The front legs of a hospital cart are steel tubes, and each ends in a bought castor. The foot joins the two.

- Leg: rectangular tube, 50.8 × 25.4 mm with a 2 mm wall, cut square. The foot closes its end, against mop water.
- Castor: M10 threaded stem, 15 mm long, with a 17 mm hexagon at its root and a 20 mm neck below. The stem is on the leg's centre line.
- The laden cart weighs 120 kg. On an uneven floor two castors may carry it, so about 600 N each.
- No wide ledge between leg and castor where dirt or a hem could catch.
- The frame is coated after assembly.
- 40 feet a year.

A solid block of steel does everything here: it closes the tube, takes the thread and welds to the leg. It is sawn from 25.4 × 12.7 mm flat bar, the same width as the leg, so the sides run on flush.

The two ends are sawn at 40°. The foot therefore starts at the leg's full 50.8 mm and narrows to 29.5 mm at the castor, which leaves a step of about 5 mm ahead of the neck and behind it but still gives the 17 mm hexagon a flat face all round.

The thickness gives the M10 thread 12.7 mm of grip, more than its own diameter, and the stem's last 2.3 mm stand free in the hollow leg. The thread goes right through, which is easier to tap than a blind hole. S235 welds readily to the tube and is coated with it.

The part in build123d (millimetres):

```python
"""Front foot."""

import math
from build123d import *

CUT = Mode.SUBTRACT
UP = (0, 0, 1)
LEFT = (1, 0, 0)
BACK = (0, 1, 0)
STAND = (Align.CENTER, Align.CENTER, Align.MIN)
LEG_L = 50.8
FOOT_T = 12.7
FOOT_TAPER = 40
FRONT_LEG_W = 25.4
FRONT_CASTOR = (75, 54, 17, 87, 26, 10, 20)


def at(point, way=UP, x=None):
    """A place whose z points along way."""
    return Plane(origin=point, x_dir=x or (BACK if abs(way[0]) > 0.99 else LEFT), z_dir=way).location


def boss(points, way, d, length, mode=Mode.ADD):
    with Locations(*[at(point, way) for point in points]):
        Cylinder(d / 2, length, align=STAND, mode=mode)


def bore(points, way, d, depth):
    boss(points, way, d, depth, CUT)


def outline(points, plane=Plane.XY):
    with BuildSketch(plane) as sketch:
        Polygon(*points, align=None)
    return sketch.sketch


FOOT_HALF = (LEG_L - FOOT_T * math.tan(math.radians(FOOT_TAPER))) / 2  # half a foot's length, midway up
width = FRONT_LEG_W
thread = FRONT_CASTOR[5]

sole = 2 * FOOT_HALF - LEG_L / 2
with BuildPart() as plate:
    extrude(outline([(-sole, 0), (sole, 0), (LEG_L / 2, FOOT_T), (-LEG_L / 2, FOOT_T)], Plane.YZ), width / 2, both=True)
    bore([(0, 0, 0)], UP, thread, FOOT_T)  # castor stem

result = plate.part
```
